Where a propeller shaft leaves a boat's hull, a removable stern tube has to be carried and sealed. This part is the fixed seat for it. Distances run from its aft end.
- It passes through the 2 mm 5052 aluminium bottom at 12° to the keel and becomes a watertight part of the hull. A skeg is joined along its underside.
- The stern tube centres on two lands of 17.7 mm diameter, at 1 to 20 mm and 299 to 313 mm.
- O-rings of 3 mm section sit at 7, 14 and 306 mm, in grooves with a 13.4 mm root. They need 20 to 25% squeeze.
- The tube is first pushed in from the fore end, rings fitted. For service it comes out aft and goes back in the same way.
- Fresh water and grit outside.
- Outside diameter at most 26 mm.
- Two per boat, 24 a year.

An 18 mm bore leaves 2.3 mm between groove root and wall, which squeezes a 3 mm ring by 23%. It also gives the lands 0.3 mm of clearance on diameter, so the tube still slides after welding.

Drawn 6061 tube, 24 mm outside with a 3 mm wall, has this bore already and welds to the hull. It is sawn and faced to 314 mm, which covers the last land with 1 mm to spare. The sleeve is welded on a mandrel to hold the bore, and the bore is masked when the hull is coated.

On their grooves the free rings stand about 19.4 mm across. Each end of the bore therefore opens to 19.6 mm and tapers down over 2 mm, so a ring is pressed in gradually instead of being cut by the edge. Both ends need this, as the tube first goes in at the fore end and after service at the aft one.

The part in build123d (millimetres):

```python
"""Stern sleeve."""

from build123d import *

SLEEVE_D, SLEEVE_BORE, SLEEVE_ENDS, SLEEVE_LEAD = 24, 18, (44, 358), (0.8, 2)  # only the sleeve is welded, on a mandrel; lead-ins for the O-rings


def turned(*outline):
    """A solid of revolution about z from (radius, z) corners."""
    with BuildPart() as body:
        with BuildSketch(Plane.XZ):
            Polygon(*outline, align=None)
        revolve(axis=Axis.Z)
    return body.part


length, bore, (depth, run) = SLEEVE_ENDS[1] - SLEEVE_ENDS[0], SLEEVE_BORE / 2, SLEEVE_LEAD

result = turned((bore + depth, 0), (SLEEVE_D / 2, 0), (SLEEVE_D / 2, length), (bore + depth, length), (bore, length - run), (bore, run))
```
